One inductive switch tells the control that a robot's carriage has reached its station. Please design its holder, one per track, 120 a year.

The holder is welded to the end of a level steel tube, 32 in diameter, that runs along the track. Datum: the tube's axis for height, the switch's position for length. The tube starts 110 mm further along.

The target is the edge of the carriage plate, 34 thick, its middle 37 mm below the tube's axis. It passes 10 mm from the tube's near side. A sheet cover lies 65 mm below the axis. The switch has an M18 × 1 thread, weighs 130 g, and must face the plate with a gap of 4 mm, adjustable. It comes with one thin nut, 24 across flats. There is oil mist and constant vibration.

Only 10 mm separates the tube from the passing carriage, so the holder has to be flat and thin. It is a 5 mm laser-cut plate of S235, which leaves 5 mm of air.

An arm 48 high overlaps the tube for 80 mm. That leaves 8 mm above and below the tube for fillet welds. At the other end the plate drops to 58 below the axis, 7 mm above the cover, and holds the switch at 37 below. A sloping edge joins the two depths.

The hole is tapped M18 × 1, so the switch screws in and out to set its gap, and the single nut locks it from outside. A plain hole would need a second nut on the carriage's side, where only 5 mm is free.

CAD program (OpenSCAD, mm):

```openscad
// Switch plate.

$fn = 96;

LUG_T = 5;
STATION_DROP = 37;
SWITCH_PLATE_OUTLINE = [[-28, -58], [28, -58], [60, -24], [190, -24], [190, 24], [-28, 24]];
SWITCH_PLATE_HOLE = 18;  // M18 is the fine thread of sensors
OUTER_R = 5;
INNER_R = 10;

module outline() {
    offset(r = OUTER_R) offset(delta = -OUTER_R)
        offset(r = -INNER_R) offset(delta = INNER_R)
            polygon(SWITCH_PLATE_OUTLINE);
}

rotate([90, 0, 90])
    linear_extrude(LUG_T)
        difference() {
            outline();
            translate([0, -STATION_DROP]) circle(d = SWITCH_PLATE_HOLE);
        }
```
